This gear turns a camera head and is also the floor on which the head is built. Datum: its axis and underside; x points back, y to the far side.
- Pinion: 14 teeth, module 0.8, shift +0.3, steel, 85.6 away; up to 80 N at the teeth.
- Below: a ring 106 across, with four M3 threads at radius 48.8, at 45 degrees and every 90 from there, and a 3 mm dowel on the same radius at 15 degrees. The gear must run true to it.
- Above: uprights, M3 at x ±4, y ±45; ribs, M3 at −11, ±56.5 and ±69; gussets, M2.5 at −43 and −22, ±45; pivot blocks, M2.5 from above at 19, ±20 and ±62; three posts, M2.5 at (30.7, −24), (26.2, 33.1), (−35, 21).
- Sensor M5 × 0.5 at (0, 22); 8 mm grommet at (−11, 22); 5 mm stop pin at radius 58.5, 55 degrees.
- A tilt drive 25 wide dips through from x −33 to 30, its 7 mm coupling to x 46.
- Under the gear, with the head straight ahead, the motor's two inner M3 cap screws stand at (62, ±23.6). A key must reach them from above, as the mesh is set with the gear on.
- At most 250 g; two a year.

The centres and the pinion give 200 teeth, with a shift of −0.3 to match. In steel the plate would weigh nearly 0.6 kg; in aluminium it is about 0.21. I take 7075, as it is harder than 6061 and runs open against steel.

Centring and angle are kept apart. A recess 106.04 across and 1 deep fits over the ring, and the hobbing arbor enters the same recess, so the teeth run true to the seat. The dowel stands in a radial slot 3.04 wide and sets only the angle, so it can't fight the recess.

The plate is 4.8 thick. Screws for the yoke come from below with sunk heads, flush with the recess's floor or, outside it, with the underside. The tilt drive gets an opening 65 × 27, and its coupling a way 10 wide. That way ends in an arc-shaped window 14 wide, through which the key reaches the motor's inner screws.

Blank, recess and slot are milled in one set-up; then the holes are made in a jig and the teeth hobbed.

The part in CadQuery (millimetres):

```python
"""Pan gear."""

from math import acos, cos, degrees, hypot, pi, radians, sin, tan
import cadquery as cq

CLEAR = {1.6: 1.8, 2: 2.4, 2.5: 2.9, 3: 3.4, 4: 4.5, 6: 6.6}
SUNK_HEAD = 2.24  # ISO 10642: head over thread diameter
LEAD_IN = 0.3
PIN_PRESS = 0.02
MODULE = 0.8
GEAR_TEETH = 200
SHIFT = 0.3
BACKLASH = 0.04
GEAR_T = 4.8
RING_D = 106
GEAR_SCREW_R, GEAR_DOWEL_ANGLE = 48.8, 15
DOWEL_SLOT_W, DOWEL_SLOT_TRAVEL = 3.04, 1  # the gear's slot runs radially, so the dowel sets only the angle
REGISTER_DEPTH, REGISTER_PLAY = 1, 0.04  # a recess centres the gear on the turntable ring, as it did on the hobbing arbor
WELL_X0, WELL_X1, WELL_W, SCREW_WAY_W = -34, 31, 27, 10  # the opening in which the tilt drive swings
GEAR_WINDOW_R, GEAR_WINDOW_W, GEAR_WINDOW_ANGLE = 63, 14, 22
STOP_PIN_R = 58.5
STOP_PIN_ANGLE = 55
STOP_PIN_D = 5
SENSOR_D = 5
FRAME_T, YOKE_Y = 6, 45  # thickness of uprights and gussets, and their middle
UPRIGHT_SCREW = 4
GUSSET_FEET = (-43, -22)
RIB_X = -11
RIB_FEET = (8.5, 21)
REST_FOOT = -3
RESTS = [(33.5, -25, -20, 12.3), (27, 36, 75, 14.5), (-35, 24, 90, 13.7)]  # the three posts: x, y, turn; the fourth number isn't used here
PIVOT_X = 12.5
PIVOT_W = 7
PIVOT_FOOT = 6
PIVOT_SCREW_Y = (20, 62)
TILT_SENSOR_AT = (0, 22)
GROMMET_AT = (-11, 22)
GROMMET_HOLE = 8
SIDES = (-1, 1)


def polar(radius, angle):
    return radius * cos(radians(angle)), radius * sin(radians(angle))


def circle_of(radius, count, start=0):
    return [polar(radius, start + 360 * k / count) for k in range(count)]


def under_gear(points):
    """The points on the gear's underside, which lies higher in the register."""
    return [(x, y, REGISTER_DEPTH if hypot(x, y) < RING_D / 2 else 0) for x, y in points]


GEAR_BOLTS = circle_of(GEAR_SCREW_R, 4, 45)
GEAR_DOWEL_AT = polar(GEAR_SCREW_R, GEAR_DOWEL_ANGLE)
STOP_PIN_AT = polar(STOP_PIN_R, STOP_PIN_ANGLE)
UPRIGHT_BOLTS = [(a * UPRIGHT_SCREW, side * YOKE_Y) for side in SIDES for a in SIDES]
GUSSET_BOLTS = [(x, side * YOKE_Y) for side in SIDES for x in GUSSET_FEET]
RIB_BOLTS = [(RIB_X, side * (YOKE_Y + FRAME_T / 2 + y)) for side in SIDES for y in RIB_FEET]
REST_BOLTS = [(x + polar(REST_FOOT, turn)[0], y + polar(REST_FOOT, turn)[1]) for x, y, turn, _ in RESTS]
PIVOT_BOLTS = [(PIVOT_X + (PIVOT_W + PIVOT_FOOT) / 2, side * y) for side in SIDES for y in PIVOT_SCREW_Y]


def hole_from_below(body, x, y, d, mouth):
    """A through hole from z = 0 upwards; mouth is the diameter of a 90 degree countersink."""
    below = cq.Workplane(cq.Plane(origin=(x, y, 0), xDir=(1, 0, 0), normal=(0, 0, -1)))
    return body.copyWorkplane(below).pushPoints([(0, 0)]).cskHole(d, mouth, 90)


def teeth(module, count, shift=0.0):
    """The outline of a 20 degree involute spur gear with a tooth on +x."""
    pitch, pressure = module * count / 2, radians(20)
    base, root, tip = pitch * cos(pressure), pitch + module * (shift - 1.25), pitch + module * (shift + 1)
    involute = lambda angle: tan(angle) - angle
    thick = module * (pi / 2 + 2 * shift * tan(pressure)) - BACKLASH
    half = lambda r: degrees(thick / (2 * pitch) + involute(pressure) - involute(acos(base / r)))
    flank = (2 * root + tip) / 3
    outline = cq.Workplane("XY").moveTo(*polar(root, -half(root)))
    for middle in (360 * k / count for k in range(count)):
        at = lambda r, way: polar(r, middle + way * half(r))
        outline = (
            outline.threePointArc(at(flank, -1), at(tip, -1))
            .threePointArc(at(tip, 0), at(tip, 1))
            .threePointArc(at(flank, 1), at(root, 1))
            .threePointArc(polar(root, middle + 180 / count), polar(root, middle + 360 / count - half(root)))
        )
    return outline.close()


web = MODULE * (GEAR_TEETH / 2 - 4)
top = cq.Workplane("XY", origin=(0, 0, GEAR_T))

gear = cq.Workplane("XY").circle(web).extrude(GEAR_T)
gear = gear.cut(cq.Workplane("XY").circle((RING_D + REGISTER_PLAY) / 2).extrude(REGISTER_DEPTH))

well = (
    cq.Workplane("XY")
    .box(WELL_X1 - WELL_X0, WELL_W, GEAR_T, centered=(True, True, False))
    .edges("|Z")
    .fillet(4.5)
    .translate(((WELL_X0 + WELL_X1) / 2, 0, 0))
)
screw_way = cq.Workplane("XY").box(GEAR_WINDOW_R, SCREW_WAY_W, GEAR_T, centered=(False, True, False))
inner, outer = GEAR_WINDOW_R - GEAR_WINDOW_W / 2, GEAR_WINDOW_R + GEAR_WINDOW_W / 2
end_x, end_y = (
    a + b for a, b in zip(polar(GEAR_WINDOW_R, GEAR_WINDOW_ANGLE), polar(GEAR_WINDOW_W / 2, GEAR_WINDOW_ANGLE + 90))
)
window = (
    cq.Workplane("XY")
    .moveTo(*polar(inner, -GEAR_WINDOW_ANGLE))
    .threePointArc((inner, 0), polar(inner, GEAR_WINDOW_ANGLE))
    .threePointArc((end_x, end_y), polar(outer, GEAR_WINDOW_ANGLE))
    .threePointArc((outer, 0), polar(outer, -GEAR_WINDOW_ANGLE))
    .threePointArc((end_x, -end_y), polar(inner, -GEAR_WINDOW_ANGLE))
    .close()
    .extrude(GEAR_T)
)
gear = gear.cut(well.union(screw_way).union(window))

gear = gear.copyWorkplane(top).pushPoints(GEAR_BOLTS).cskHole(CLEAR[3], SUNK_HEAD * 3, 90)
for size, bolts in ((3, UPRIGHT_BOLTS + RIB_BOLTS), (2.5, GUSSET_BOLTS + REST_BOLTS)):
    for x, y, z in under_gear(bolts):
        gear = hole_from_below(gear, x, y, CLEAR[size], SUNK_HEAD * size + 2 * z)
gear = gear.copyWorkplane(top).pushPoints(PIVOT_BOLTS).hole(2.5)

dowel_slot = (
    cq.Workplane("XY")
    .pushPoints([GEAR_DOWEL_AT])
    .slot2D(DOWEL_SLOT_TRAVEL + DOWEL_SLOT_W, DOWEL_SLOT_W, GEAR_DOWEL_ANGLE)
    .extrude(GEAR_T)
)
dowel_x, dowel_y = GEAR_DOWEL_AT
slot_mouth = cq.selectors.BoxSelector(
    (dowel_x - 3, dowel_y - 3, REGISTER_DEPTH - 0.1),
    (dowel_x + 3, dowel_y + 3, REGISTER_DEPTH + 0.1),
    boundingbox=True,
)
gear = gear.cut(dowel_slot).edges(slot_mouth).chamfer(LEAD_IN)

stop_pin_hole = STOP_PIN_D - PIN_PRESS
gear = hole_from_below(gear, *STOP_PIN_AT, stop_pin_hole, stop_pin_hole + 2 * LEAD_IN)
gear = gear.copyWorkplane(top).pushPoints([GROMMET_AT]).hole(GROMMET_HOLE)
gear = gear.copyWorkplane(top).pushPoints([TILT_SENSOR_AT]).hole(SENSOR_D)
gear = gear.union(teeth(MODULE, GEAR_TEETH, -SHIFT).moveTo(0, 0).circle(web).extrude(GEAR_T))

result = gear
```
